One bracket carries a robot thumb's two gearmotors. Datum: the swing motor's face centre, shaft down, y toward the hand's back, z up.

- Motors: 12 × 10 mm, pilot 4 mm, M1.6 threads 9 mm apart. The winding motor's face is at (13.3, 0.5, 27.1), shaft up.
- Swing gear, 19 mm, clamped on its hub by a 12.5 mm disc spring and an M6 nut as a slip clutch, between bearings 5 × 8 × 2.5 (top z = −3.6) and 6 × 10 × 3 (top z = −14.9); tooth force 24 N. Its mate's axis is at (9.8, −15.1); the mesh must be adjustable.
- Spool, 9.5 mm, bearings 6 × 10 × 3 starting 3.6 and 15.9 mm above its motor; cord pull 71 N toward a 9.4 mm idler at (9.8, −11.1, 31.9). The idler's fork, part of the hand's frame, stands against the barrel's front at y = −6.5 and takes this pull, so that it doesn't bend the bracket.
- Flag wheel, 16 mm, driven by a pinion on the spool, on a 2 mm pin, top at (1.3, 0.5, 42.6), under a 3 × 4 mm Hall switch centred at x = −3.7.
- M2 posts: (−10.4, −5.1) at z = −0.6 and 32.4; (0, 5.4, −21.9). Their frame also shuts in the spool from above and the swing gear's hub from below, each with 0.25 mm of play.
- 10 yearly.

Three shafts must keep their places to each other, so one piece holds them all. PA12 powder printing can form it without a tool, and the seats are reamed afterwards: spool barrel and flag pin from above, the swing gear's two bearings from below.

The tooth force would tilt a gear on the bare motor shaft. Its hub therefore runs in a cage with a bearing on each side, and the motor gives torque alone. The cage is 20 mm wide inside, so the 19 mm gear goes in through the side that is open toward its mate. A foot right below it carries the force to the third post.

The screw holes are slots that allow 0.4 mm each way along x. That changes the gears' distance by about 0.2 mm, enough to set the mesh.

The spool's barrel has a 10 mm bore that also keeps slack cord on. Beside it a fork holds the flag wheel, with the switch's seat on top.

The part in FreeCAD (millimetres):

```python
"""Thumb motor bracket. Carries the swing motor with its shaft down, over the cage of its gear, and the bending motor, which winds the cord, with its shaft up.
The origin is the hand's, with the axes as in the brief. The brief's datum is TURN_MOTOR, here at (17.2, 15.1, 87.6)."""

import math
import FreeCAD as App
import Part
from FreeCAD import Vector

PALM_W = 80
WALL = 2
SLIP = 0.2
THUMB_X = 27
THUMB_Y = 0
SHAFT_Z = (70.5, 91.5)
MODULE = 0.5
TEETH = 36
GEAR_FACE = 3
GEAR_L = 7
GEAR_ANGLE = 33  # from straight behind the thumb's axis to its motor
MESH_SET = 0.4  # the thumb motors' bracket slides this far each way, which sets the gears' distance by half as much
MICRO_W = 12
MICRO_H = 10
MICRO_SHAFT = 3
MICRO_PILOT = 4
MICRO_HOLES = 9
MICRO_PLATE = 2.4
MICRO_SEAT = 1.4
HUB_GAP = 3.6  # from a motor's face to its spool or clutch
CLUTCH_FLANGE = (9.5, 11)
CLUTCH_L = 14.3
CLUTCH_BEARING = 5, 8, 2.5  # MR85 ZZ at the motor's end; the outboard one is the spools' size
CAGE_BORE, CAGE_WALL = 20, 2
TURN_MOTOR = (THUMB_X - MODULE * TEETH * math.sin(math.radians(GEAR_ANGLE)), THUMB_Y + MODULE * TEETH * math.cos(math.radians(GEAR_ANGLE)),
              SHAFT_Z[0] + GEAR_L - GEAR_FACE + CLUTCH_FLANGE[0] + HUB_GAP)
CAGE_Z = TURN_MOTOR[2] - HUB_GAP - CLUTCH_L, TURN_MOTOR[2] - HUB_GAP
THUMB_SPOOL_RADIUS = 3.5  # radius to the middle of the cord
THUMB_SPOOL_DRUM = 4  # the height at which the drum begins
SPOOL_BEARING = 6, 10, 3  # MR106 ZZ
SPOOL_L = 15.3
DRUM_L = 4.9
LEAVE_Z = 1.2
BARREL_R, BARREL_TOP = 7, HUB_GAP + SPOOL_L
HALL = (3, 4, 1.5)
HALL_SKIN = 0.8
FLAG_MAGNET_R = 5
FLAG_MODULE = 0.4
FLAG_TEETH = (22, 38)
FLAG_FACE = 2
FLAG_L = 2.4
FLAG_ASIDE = 1
PULLEY_R = 4
PULLEY_D = 9.4
PULLEY_T = 3
PIN_D = 2
KEEPER_GAP = 0.3
PIN_SEAT = PIN_D - 0.03
THUMB_IDLER = (THUMB_X, THUMB_Y + PULLEY_R, 119.5)
BEND_MOTOR = THUMB_X + THUMB_SPOOL_RADIUS, 15.6, THUMB_IDLER[2] + PULLEY_R - LEAVE_Z - THUMB_SPOOL_DRUM - HUB_GAP
FLAG_WHEEL = BEND_MOTOR[0] - FLAG_MODULE * sum(FLAG_TEETH) / 2, BEND_MOTOR[1], BEND_MOTOR[2] + BARREL_TOP - SPOOL_BEARING[2] - FLAG_L + FLAG_FACE  # its upper face
THUMB_HOME = FLAG_WHEEL[0] - FLAG_MAGNET_R, FLAG_WHEEL[1], FLAG_WHEEL[2] + 2 * SLIP + HALL_SKIN
FLAG_FORK_Z = FLAG_WHEEL[2] - FLAG_L - 1.3, BEND_MOTOR[2] + BARREL_TOP
POST_Y, FOOT_T = 10, 2.5  # the face of the two upper posts, and the thickness of the bracket's feet
THUMB_POSTS = [(6.8, 87), (6.8, 120)]
PEDESTAL, PEDESTAL_W, PEDESTAL_Y = (TURN_MOTOR[0], CAGE_Z[0] - 4), 14, 20.5  # a third post rises from the heel, right under the swing's gear
MOTOR_TIE = (19, 25.4, 88.5)
X = Vector(1, 0, 0)


def block(x, y, z):
    """A box between two values on each axis."""
    return Part.makeBox(abs(x[1] - x[0]), abs(y[1] - y[0]), abs(z[1] - z[0]), Vector(min(x), min(y), min(z)))


def rod(a, b, d):
    """A boss or a hole from a to b."""
    way = b - a
    return Part.makeCylinder(d / 2, way.Length, a, way)


def rods_z(spots, z, d):
    """Bosses or holes along z, at each (x, y)."""
    return [Part.makeCylinder(d / 2, abs(z[1] - z[0]), Vector(x, y, min(z))) for x, y in spots]


def about(middle, width):
    return middle - width / 2, middle + width / 2


def slot_x(corners, x, width):
    """An outline in (y, z) over a width about x."""
    points = [Vector(x - width / 2, y, z) for y, z in corners]
    return Part.Face(Part.makePolygon(points + points[:1])).extrude(X * width)


def slot_y(x, y, z, length, width, depth):
    """A round-ended slot, long in x, from y on."""
    r, s = width / 2, (length - width) / 2
    a, b = Vector(x - s, y, z - r), Vector(x + s, y, z - r)
    c, d = Vector(x + s, y, z + r), Vector(x - s, y, z + r)
    outline = Part.Wire([
        Part.LineSegment(a, b).toShape(),
        Part.Arc(b, Vector(x + s + r, y, z), c).toShape(),
        Part.LineSegment(c, d).toShape(),
        Part.Arc(d, Vector(x - s - r, y, z), a).toShape(),
    ])
    return Part.Face(outline).extrude(Vector(0, depth, 0))


BREAK = 0.3  # chamfer at the mouths of the bearing seats


def barrel(piece, motor, drum, idler, plate, holes, flute, wall):
    """Houses a spool and its bearings, and keeps a slack cord on the drum. The motor's screws go down two flutes."""
    x, y, z = motor
    foot, front = z + HUB_GAP, y - BARREL_R
    body = block(about(x, holes + flute + 2 * wall), about(y, 2 * BARREL_R), (z, z + BARREL_TOP))
    corners = [e for e in body.Edges if e.BoundBox.ZLength > 1 and e.CenterOfMass.y > y]
    piece = piece.fuse(body.makeFillet(BARREL_R - 0.5, corners)).removeSplitter()
    piece = piece.cut(block(about(x, 4 * BARREL_R), (front, POST_Y), (z, z + plate)))
    piece = piece.cut(rods_z([(x, y)], (foot, z + BARREL_TOP), SPOOL_BEARING[1]))
    piece = piece.cut(rods_z([(x, y)], (z + plate, foot), SPOOL_BEARING[1] - 1.4))
    piece = piece.cut(Part.makeCone(SPOOL_BEARING[1] / 2 - 0.5, SPOOL_BEARING[1] / 2 + 0.5, 1, Vector(x, y, z + BARREL_TOP - BREAK - 0.5)))
    piece = piece.cut(rods_z([(side, y) for side in about(x, holes)], (z + plate, z + BARREL_TOP), flute))
    piece = piece.cut(block(about((x + idler[0]) / 2, 5.6), (front, y), (foot + drum, foot + drum + DRUM_L)))  # the cord's window
    reach = X * (PULLEY_T / 2 + 0.8)
    return piece.cut(rod(Vector(*idler) - reach, Vector(*idler) + reach, PULLEY_D + 2 * KEEPER_GAP))


MICRO_ENCODER = 26

x, y, face = TURN_MOTOR
web, between, back = x - MICRO_W / 2 - 0.3, BEND_MOTOR[0] - MICRO_W / 2 - 0.3, BEND_MOTOR[1] + MICRO_H / 2 + 0.3
(low, deck), (roof, high), edge = CAGE_Z, FLAG_FORK_Z, THUMB_POSTS[0][0] - 3
window = deck - CLUTCH_FLANGE[0] - 0.6, deck - CLUTCH_BEARING[2]

# open toward the thumb's gear; gear, spring and nut go in there, and the hub passes up through them
cage = block((edge, x), (POST_Y, y), CAGE_Z)
cage = cage.fuse(rods_z([(x, y)], CAGE_Z, CAGE_BORE + 2 * CAGE_WALL)).removeSplitter()
cage = cage.cut(block((0, PALM_W), (0, POST_Y), CAGE_Z))
cage = cage.cut(block((between, PALM_W), (0, back), (window[0], deck)))
cage = cage.cut(block((between + 2, PALM_W), (0, back), CAGE_Z))
cage = cage.fuse(rods_z([(x, y)], (low, window[0]), SPOOL_BEARING[1] + 5))
cage = cage.fuse(rods_z([(x, y)], (window[1], deck), CLUTCH_BEARING[1] + 4))
cage = cage.fuse(block(about(x, PEDESTAL_W), (PEDESTAL_Y, PEDESTAL_Y + FOOT_T), (PEDESTAL[1] - 4.5, low)))
for side in about(x, PEDESTAL_W - 4):
    cage = cage.fuse(slot_x([(PEDESTAL_Y + FOOT_T, PEDESTAL[1] - 4.5), (PEDESTAL_Y + FOOT_T, low), (y + CAGE_BORE / 2 - 0.5, low)], side, 4))
cage = cage.removeSplitter()
cage = cage.cut(rods_z([(x, y)], window, CAGE_BORE))
cage = cage.cut(block(about(x, CAGE_BORE), (0, y), window))

piece = cage.fuse([
    block((edge, web), (POST_Y, POST_Y + FOOT_T), (deck, THUMB_POSTS[1][1] + 3)),
    block((web - 1.6, web), (POST_Y, back), (deck, high)),
    block((web - 1.6, between), (back, back + WALL), (deck, roof)),
    block((web, BEND_MOTOR[0] + 3), (back, back + WALL), (BEND_MOTOR[2] - 12, BEND_MOTOR[2] + MICRO_PLATE)),
    block((web, between), (POST_Y, back), (deck, face)),
    block((web - 1.6, BEND_MOTOR[0] - 3), (POST_Y, back + WALL), FLAG_FORK_Z),
]).removeSplitter()
piece = piece.cut(block((web - 1.6, web), (POST_Y + FOOT_T, back), (face + MICRO_ENCODER - 4, roof - 2)))  # the swing motor's leads pass with their plug on
piece = barrel(piece, BEND_MOTOR, THUMB_SPOOL_DRUM, THUMB_IDLER, MICRO_PLATE, MICRO_HOLES, 3.4, 0.8)
piece = piece.cut(rods_z([(x, y)], (low, window[0]), SPOOL_BEARING[1]))
piece = piece.cut(rods_z([(x, y)], (window[1], deck), CLUTCH_BEARING[1]))
piece = piece.cut(rods_z([(x, y)], (deck, face - MICRO_PLATE), CLUTCH_BEARING[1] - 1))
for z, d in ((low, SPOOL_BEARING[1]), (window[1], CLUTCH_BEARING[1])):
    piece = piece.cut(Part.makeCone(d / 2 + BREAK, d / 2 - BREAK, 2 * BREAK, Vector(x, y, z)))
for (u, v, z), way, reach in ((TURN_MOTOR, -1, face - low), (BEND_MOTOR, 1, HUB_GAP)):
    plate, screws = (z, z + way * MICRO_PLATE), [(side, v) for side in about(u, MICRO_HOLES)]
    piece = piece.cut(rods_z([(u, v)], plate, MICRO_PILOT))
    piece = piece.cut(rods_z(screws, plate, 1.9))
    piece = piece.cut(rods_z(screws, (z + way * MICRO_SEAT, z + way * reach), 3.4))
piece = piece.cut(block(about(x, MICRO_SHAFT + SLIP), (0, y), (deck, face)))  # the swing motor goes in sideways, and drops into its pilot hole

# The flag wheel's fork, with the Hall switch's seat on top. The wheel goes in from behind, and then sideways into mesh.
room, gap = FLAG_MODULE * (FLAG_TEETH[1] + 4), (FLAG_WHEEL[2] - FLAG_L, FLAG_WHEEL[2] + 2 * SLIP)
piece = piece.cut(rods_z([(FLAG_WHEEL[0] - aside, FLAG_WHEEL[1]) for aside in (0, FLAG_ASIDE)], gap, room))
piece = piece.cut(block((0, FLAG_WHEEL[0] + room / 2 - FLAG_ASIDE), (POST_Y + WALL, back + WALL), gap))
piece = piece.cut(rods_z([FLAG_WHEEL[:2]], FLAG_FORK_Z, PIN_SEAT))
piece = piece.cut(block((0, THUMB_HOME[0] + HALL[0] / 2), about(THUMB_HOME[1], HALL[1] + SLIP), (THUMB_HOME[2], high)))

u, v, z = MOTOR_TIE
piece = piece.fuse(block(about(u, 6.4), (back + WALL, v + 0.7), (z - 2, z))).removeSplitter()
piece = piece.cut(block(about(u, 3.4), (back + WALL, v - 0.7), (z - 2, z)))
for spots, seat in ((THUMB_POSTS, POST_Y), ([PEDESTAL], PEDESTAL_Y)):
    for u, z in spots:
        piece = piece.cut(slot_y(u, seat, z, 2 + 2 * MESH_SET, 2.3, FOOT_T))

result = piece.removeSplitter()
Part.show(result)
```
